Two cable sockets of a servo motor are to be held side by side, 21 mm apart, and earthed through what holds them. Their threaded tails are M14 x 0.75 and M12 x 1, both 5 mm long; each tail also takes a lock nut 2 mm thick, and the M12 one an earthing tag of 0.5 mm. The part is trapped across the mouth of a metal shell that splits level with the sockets' centres, where the opening has a radius of 8.3 mm round each centre and the shell's skin one of about 10.3 mm. Plugs are screwed on and off by hand, and the motor sells 6,000 a year.

The part has to conduct, hold two threads and be trapped by its edge, which a flat plate does. It is blanked from 5052-H32 in one stroke, then drilled and tapped in a jig. It stays bare, since paint would break the earth path.

The thickness is 2.5 mm. That gives the M14 x 0.75 tail 3.3 turns and the M12 x 1 tail 2.5. It also leaves 2.5 mm of tail behind the plate, just what the M12 socket's tag and lock nut need.

The outline has round ends of 9 mm radius about the socket centres, 39 x 18 mm overall. It overlaps the shell's opening by 0.7 mm all round, so it can't be pulled out, and stays inside the skin. Around the M14 hole 2 mm of metal remains. Straight sides and round ends let it drop into either half of the shell.

The model, in build123d:

```python
"""Socket plate."""

from build123d import *

SOCKET_X = 10.5
PLATE_R = 9
PLATE_T = 2.5
POWER_TAIL = 14
SIGNAL_D = 12
SIGNAL_PITCH = 1
POWER_PITCH = 0.75
PLATE_THREADS = [(-SOCKET_X, POWER_TAIL, POWER_PITCH), (SOCKET_X, SIGNAL_D, SIGNAL_PITCH)]

with BuildPart() as plate:
    with BuildSketch():
        SlotCenterToCenter(2 * SOCKET_X, 2 * PLATE_R)
    extrude(amount=-PLATE_T)
    for x, size, _ in PLATE_THREADS:
        with Locations((x, 0)):
            Hole(size / 2)

result = plate.part
```
